A small rope winch sits inside a folded steel carriage, and its drum shaft needs a front support. Design the plate that spans the carriage and gives it.

Take the drum axis as datum, seen from the front. The carriage's side walls are 4 mm thick, with inner faces 103 mm to the left and 127 mm to the right; the plate is welded to them, and a notch 36.2 mm high in each, centred level with the axis, can locate it. Behind it goes a flange bearing with two M6 screws 53 mm apart, level with the axis. The drum's 22 mm boss passes through to the bearing, and the drum's 72 mm flange turns only 1 mm in front of the plate. An idler pin stands forward 71 mm to the right and 10 mm down, on an M8 screw, and takes 355 N up to 46 mm out. A 4 mm grooved pin for a spring sits 36 mm right and 26 mm up. The reducer's four M6 screws, on a 65 mm circle behind at 45 degrees to the level, must be reachable from the front before the drum goes on. 300 a year.

Everything sits on one plane, so a flat laser-cut plate does the job, in S235 because it is welded into a steel carriage.

The idler sets the thickness. Its pin bends the plate with 355 N x 46 mm = 16 N m. At 6 mm thick and 72 mm high, even the section through the pin's hole sees only about 42 MPa.

The body is 229.5 mm long. At 230 mm, exactly the gap between the walls, it would have no play, and a wall folded slightly inward would keep it out; the welds bridge the 0.25 mm left at each end. A 36 mm high tab at each end runs 4.25 mm further, into a notch in the wall, so the plate locates itself for welding.

A 26 mm hole clears the boss. The bearing's two screws are countersunk from the front, since the drum flange passes 1 mm away and would hit any head. Four 12 mm holes let the 10 mm heads of the reducer's screws and their driver through. The idler's hole is 8.4 mm, and the grooved pin's hole is drilled to 4 mm for a press fit.

The part in build123d (millimetres):

```python
"""Drum bridge, with its back on z = 0 and Y up. The origin lies midway between the walls, 12 right of the drum axis and 20 above it."""

import math
from collections import namedtuple
from build123d import *

Z = Vector(0, 0, 1)
SIDES = (-1, 1)  # left, right; or lower, upper
CUT = Mode.SUBTRACT
CLEAR = {3: 3.4, 4: 4.5, 5: 5.5, 6: 6.6, 8: 9, 10: 11, 12: 13}
Drilling = namedtuple("Drilling", "at along d depth tap tap_depth sink ream", defaults=(0, 0, 0, False))
Reducer = namedtuple("Reducer", "centres base crown length width face boss_d spigot_d pcd hub_d hub bore inlet bearing_d bearing_w")


def polar(r, angle, centre=(0, 0)):
    return centre[0] + r * math.cos(math.radians(angle)), centre[1] + r * math.sin(math.radians(angle))


def bolt_circle(pcd, centre=(0, 0)):
    return [polar(pcd / 2, 45 + 90 * k, centre) for k in range(4)]


PLATE_T = 4
BAR_T = 6
CHANNEL_X = 119
BAR_L = 2 * (CHANNEL_X - PLATE_T)
BRIDGE_PLAY = 0.5  # lets the body in between walls folded slightly inward
BRIDGE_H = 72
BRIDGE_HOLE_D = 26
BRIDGE_TAB = 36
DRUM_AT, IDLER_AT = (-12, -20), (59, -30)
PAWL_TAIL_X = 24
CATCH_PIN_D = 4
CATCH_PIN_Z = 6
RV030 = Reducer(30, 40, 57, 80, 56, 29, 75, 55, 65, 25, 63, 14, 55, 47, 12)  # NMRV030
FLANGE_PITCH = 53


def pad(sketch, plane, start, end, mode=Mode.ADD):
    """Extrudes a sketch from start to end along the plane's normal."""
    extrude(plane.offset(start) * sketch.sketch, amount=end - start, dir=plane.z_dir, mode=mode)


def disc(d, start, end, centres=((0, 0),), plane=Plane.XY, mode=Mode.ADD):
    with BuildSketch() as sketch:
        with Locations(*centres):
            Circle(d / 2)
    pad(sketch, plane, start, end, mode)


def slab(w, h, start, end, centres=((0, 0),), r=0, plane=Plane.XY, mode=Mode.ADD):
    with BuildSketch() as sketch:
        with Locations(*centres):
            RectangleRounded(w, h, r) if r else Rectangle(w, h)
    pad(sketch, plane, start, end, mode)


def drill(holes):
    """Drilled holes with their 118 degree points, threads and countersinks."""
    for h in holes:
        r, plane = h.d / 2, Plane(origin=h.at, z_dir=h.along)
        mouth = [(r, h.tap_depth), (h.tap / 2, h.tap_depth), (h.tap / 2, 0)] if h.tap else [(r, h.sink / 2 - r), (h.sink / 2, 0)] if h.sink else [(r, 0)]
        with BuildSketch(Plane(origin=h.at, x_dir=plane.x_dir, z_dir=-plane.y_dir)) as sketch:
            Polygon((0, 0), (0, h.depth + 0.6 * r), (r, h.depth), *mouth, align=None)
        revolve(sketch.sketch, Axis(h.at, h.along), mode=CUT)


AXLE_HOLE_D = 8.4
BRIDGE_HOLES = [*[Drilling(Vector(DRUM_AT[0] + s * FLANGE_PITCH / 2, DRUM_AT[1], BAR_T), -Z, CLEAR[6], BAR_T + 1, sink=13.5) for s in SIDES],
                Drilling(Vector(PAWL_TAIL_X, CATCH_PIN_Z, BAR_T), -Z, CATCH_PIN_D, BAR_T + 1)]

with BuildPart() as part:
    slab(BAR_L - BRIDGE_PLAY, BRIDGE_H, 0, BAR_T, [(0, DRUM_AT[1])])
    slab(2 * CHANNEL_X, BRIDGE_TAB, 0, BAR_T, [(0, DRUM_AT[1])])
    disc(BRIDGE_HOLE_D, 0, BAR_T, [DRUM_AT], mode=CUT)
    disc(AXLE_HOLE_D, 0, BAR_T, [IDLER_AT], mode=CUT)
    disc(12, 0, BAR_T, bolt_circle(RV030.pcd, DRUM_AT), mode=CUT)  # a driver reaches the reducer's screws through these
    drill(BRIDGE_HOLES)

result = part.part
```
